- The part stiffens the rim of a survey boat's hatch from below and holds four threaded bushes, into which the lid's knobs screw.
- Datum: centre line of the boat, x = 0 at the opening's forward edge, x aft. Outlines are half plans, as corners (x, y, radius).
- Opening, to be kept clear for batteries: (0, 81, 48), (268, 100, 900), (348, 100, 24).
- Flat underside of the rim: it ends 12 mm inside (-46, 64, 105), (64, 135, 240), (258, 143, 900), (377, 134, 50).
- Bushes: M10 x 1, at (60, ±100) and (323, ±114).
- A sponge gasket lies on the rim, from 0.5 to 7.5 mm outside the opening. It pushes back with roughly 400 N in all. The knobs' own clamping force closes within the bushes.
- The rim is 2.5 mm ASA and reaches 70 °C. Damp, salty air.
- 300 a year.

A 2.5 mm plastic rim would sag between four knobs and let the gasket go slack. A closed metal ring under it spreads the load, about 100 N at each bush.

I cut it from 3 mm 5052 sheet, which resists salt air and gives the M10 x 1 bushes three turns of thread. Laser cutting suits a flat ring with a curved outline; only the four threads need another operation.

The inner edge follows the opening. The outer edge lies 14 mm inside the given outline, 2 mm clear of where the rim's underside starts to curve. That leaves about 12 mm of width at the forward corners, the narrowest places, so metal lies under the whole 7 mm gasket. The narrowest metal outside a bush hole is about 4 mm, at the forward pair.

ASA grows more than aluminium in the sun, so the ring's face is left plain for a compliant foam tape instead of rigid glue.

The part in FreeCAD (millimetres):

```python
"""Hatch frame. The opening's forward edge, x = 0 in the brief, lies at x = 502 here."""

import math
import FreeCAD as App
import Part
from FreeCAD import Vector

LID_PLAN = [(456, 64, 105), (566, 135, 240), (760, 143, 900), (879, 134, 50)]
KNOBS = [(562, 100), (825, 114)]
OPENING_PLAN = [(502, 81, 48), (770, 100, 900), (850, 100, 24)]  # the packs lift straight out through it
FRAME_INSET = 14
FRAME = 3
BUSH_THREAD = 10


def both_sides(half):
    """The whole outline of a half plan."""
    return half + [(x, -y, r) for x, y, r in reversed(half)]


def outline(corners, z=0.0, inset=0.0):
    """A level face bounded by straights and arcs: the polygon of corners (x, y, radius), moved inward by inset."""
    points = [Vector(x, y, z) for x, y, _ in corners]
    radii = [r for *_, r in corners]
    if sum(a.cross(b).z for a, b in zip(points, points[1:] + points[:1])) < 0:
        points, radii = points[::-1], radii[::-1]
    arcs = []
    for before, p, after, r in zip(points[-1:] + points[:-1], points, points[1:] + points[:1], radii):
        a, b = (p - before).normalize(), (after - p).normalize()
        half = math.atan2(a.cross(b).z, a.dot(b)) / 2
        inward = Vector(0, 0, 1).cross(a + b).normalize()
        p, r = p + inward * (inset / math.cos(half)), math.copysign(r, half) - inset
        arcs.append((p - a * (r * math.tan(half)), p + inward * (r / math.cos(half) - r), p + b * (r * math.tan(half))))
    rim = []
    for arc, following in zip(arcs, arcs[1:] + arcs[:1]):
        rim += [Part.Arc(*arc).toShape(), Part.makeLine(arc[2], following[0])]
    return Part.Face(Part.Wire(rim))


SIDES = (-1, 1)  # port, starboard


def slab(corners, z0, z1, inset=0.0):
    return outline(corners, z0, inset).extrude(Vector(0, 0, z1 - z0))


def mirrored(places):
    return [(x, side * y) for x, y in places for side in SIDES]


thickness = FRAME
hole = BUSH_THREAD

frame = slab(both_sides(LID_PLAN), 0, thickness, FRAME_INSET)
frame = frame.cut(slab(both_sides(OPENING_PLAN), 0, thickness))
for x, y in mirrored(KNOBS):
    frame = frame.cut(Part.makeCylinder(hole / 2, thickness, Vector(x, y, 0)))

result = frame
Part.show(result)
```
